Two batteries ride on top of a crop sprayer and are changed after every flight. Each is 200 x 72 x 55 mm and 1.6 kg. They lie side by side along x, centred on x = -8, y = 0, on a 2 mm foam mat.

Their carrier rests on four spacers at x = ±118, y = ±49, tapped M4 below. Its underside is z = 0. Screw heads on the deck beneath reach z = -0.4, so the underside must be flat. Two 25 mm straps go round batteries and carrier at x = 30 and x = -46. Battery sockets stand in the way beyond x = 99, for y within ±25.

Full thrust with an empty tank presses the batteries down with 3.1 times their weight, 97 N. When the aircraft is tipped on end, all 31 N pushes along x. Spray gets everywhere. One per aircraft, 150 a year.

At 150 a year a laser-cut sheet with two bends needs no tool of its own. 5052 bends without cracking and, anodised, stands the spray. The sheet is 2.66 mm thick.

The floor is 201 x 146 mm, as large as the two batteries together. Four round-ended ears reach out to the spacers, so the screws stay clear of the batteries.

At each end a lip 56 mm wide and 18 mm high stops the batteries sliding. Between the ears there is room for it, and its outer face ends at x = 98, short of the sockets. With 31 N about 8 mm above the bend, it sees only some 4 MPa. Slots beside each lip keep the bend from tearing the floor.

Six windows of 40 x 44 mm save weight. They leave 32 mm ribs across the floor, and the two straps run under those ribs, so the webbing doesn't rub on the windows' edges.

The model, in CadQuery:

```python
"""Battery tray."""

import math

import cadquery as cq

CLEAR = {3: 3.4, 4: 4.5, 5: 5.5}  # clearance holes


def corners(x, y):
    return [(x, y), (-x, y), (-x, -y), (x, -y)]


TRAY_POSTS = corners(118, 49)
PACK, PACK_X = (200, 72, 55), -8
TRAY_T, TRAY_BEND_R, TRAY_LIP_H, TRAY_LIP_W, TRAY_EAR_R = 2.66, 2.8, 18, 56, 8
TRAY_W, TRAY_L = 2 * PACK[1] + 2, PACK[0] + 1
TRAY_WINDOWS, TRAY_WINDOW = [(x, y) for x in (-72, 0, 72) for y in (-37, 37)], (40, 44)
TRAY_RELIEF_W, TRAY_RELIEF_L = 3, 6


def tray_floor():
    """The flat floor, cut back at each end to where a lip begins to bend."""
    post_x, post_y = TRAY_POSTS[0]
    windows = (
        cq.Workplane("XY")
        .pushPoints([(PACK_X + x, y) for x, y in TRAY_WINDOWS])
        .box(*TRAY_WINDOW, TRAY_T, centered=(True, True, False))
        .edges("|Z")
        .fillet(TRAY_EAR_R)
    )
    reliefs = corners(TRAY_L / 2, (TRAY_LIP_W + TRAY_RELIEF_W) / 2)
    return (
        cq.Workplane("XY")
        .box(TRAY_L, TRAY_W, TRAY_T, centered=(True, True, False))
        .edges("|Z")
        .fillet(TRAY_EAR_R)
        .translate((PACK_X, 0, 0))
        .pushPoints([(0, post_y), (0, -post_y)])
        .slot2D(2 * (post_x + TRAY_EAR_R), 2 * TRAY_EAR_R)
        .extrude(TRAY_T)
        .pushPoints(TRAY_POSTS)
        .circle(CLEAR[4] / 2)
        .cutBlind(TRAY_T)
        .cut(windows)
        .pushPoints([(PACK_X + x, y) for x, y in reliefs])
        .slot2D(2 * TRAY_RELIEF_L, TRAY_RELIEF_W)
        .cutBlind(TRAY_T)
    )


tray = tray_floor()
outer_r = TRAY_BEND_R + TRAY_T
lip_top = TRAY_LIP_H - outer_r
c = math.sqrt(0.5)
for side in (1, -1):  # lips that stop the packs fore and aft
    plane = cq.Plane(
        origin=(PACK_X + side * TRAY_L / 2, 0, outer_r),
        xDir=(side, 0, 0),
        normal=(0, -side, 0),
    )
    lip = (
        cq.Workplane(plane)
        .moveTo(0, -outer_r)
        .threePointArc((outer_r * c, -outer_r * c), (outer_r, 0))
        .lineTo(outer_r, lip_top)
        .lineTo(TRAY_BEND_R, lip_top)
        .lineTo(TRAY_BEND_R, 0)
        .threePointArc((TRAY_BEND_R * c, -TRAY_BEND_R * c), (0, -TRAY_BEND_R))
        .close()
        .extrude(TRAY_LIP_W / 2, both=True)
    )
    tray = tray.union(lip)

result = tray
```
